Four of these form the box that lifts a robot arm off its floor frame. Two stand along 100 mm wide tubes, whose tops are 125 mm above the floor and whose centre lines lie 390 mm to each side of the arm's axis; the other two cross from tube to tube. A top plate 860 mm square rests on them with its underside at 732 mm. Two gussets, 110 mm high, brace each one's foot from outside, 390 mm either side of the axis. The arm weighs on the box with 20 kN and can tip it with 30 kN m in any direction. A year takes 160.

The tipping moment sets the load: 30 kN m across a box about 0.85 m wide puts 35 kN on one side, and a quarter of the weight adds 5. On a plate 854 mm wide and 10 mm thick that's under 5 MPa, or 23 where only the ends rest on tubes. So 10 mm is chosen for stiffness and for sound fillet welds, since an arm feels every bit of give at its foot.

Each plate is a plain rectangle, laser-cut from mild steel, 607 mm high to fill the space between tubes and top plate. Along a tube its outer face stands 8 mm inside the edge, which leaves a ledge for the weld.

The width is the trick. At 854 mm, one end runs out to the corner and the other stops against the next plate's inner face. All four are then the same piece, and every corner is a lap that needs no bevel.

CAD program (OpenSCAD, mm):

```openscad
// Pedestal wall. Each of the four walls laps the edge of the next.
//
// Drawn lying flat: x runs along the wall from the arm's axis, y runs up from the tubes' tops, 125 above the floor, and the outer face lies on z = 0.

$fn = 96;

SEAT_HEIGHT = 780;
PEDESTAL = 880;
PEDESTAL_WALL = 10;
SEAT_PLATE = 28;
PEDESTAL_TOP = 20;
FLOOR_PLATE = 25;
FRAME_TUBE = 100;

FRAME_TOP = FLOOR_PLATE + FRAME_TUBE;

translate([-PEDESTAL / 2 + 8, 0, -PEDESTAL_WALL])
    cube([
        PEDESTAL - 2 * 8 - PEDESTAL_WALL,
        SEAT_HEIGHT - SEAT_PLATE - PEDESTAL_TOP - FRAME_TOP,
        PEDESTAL_WALL
    ]);
```
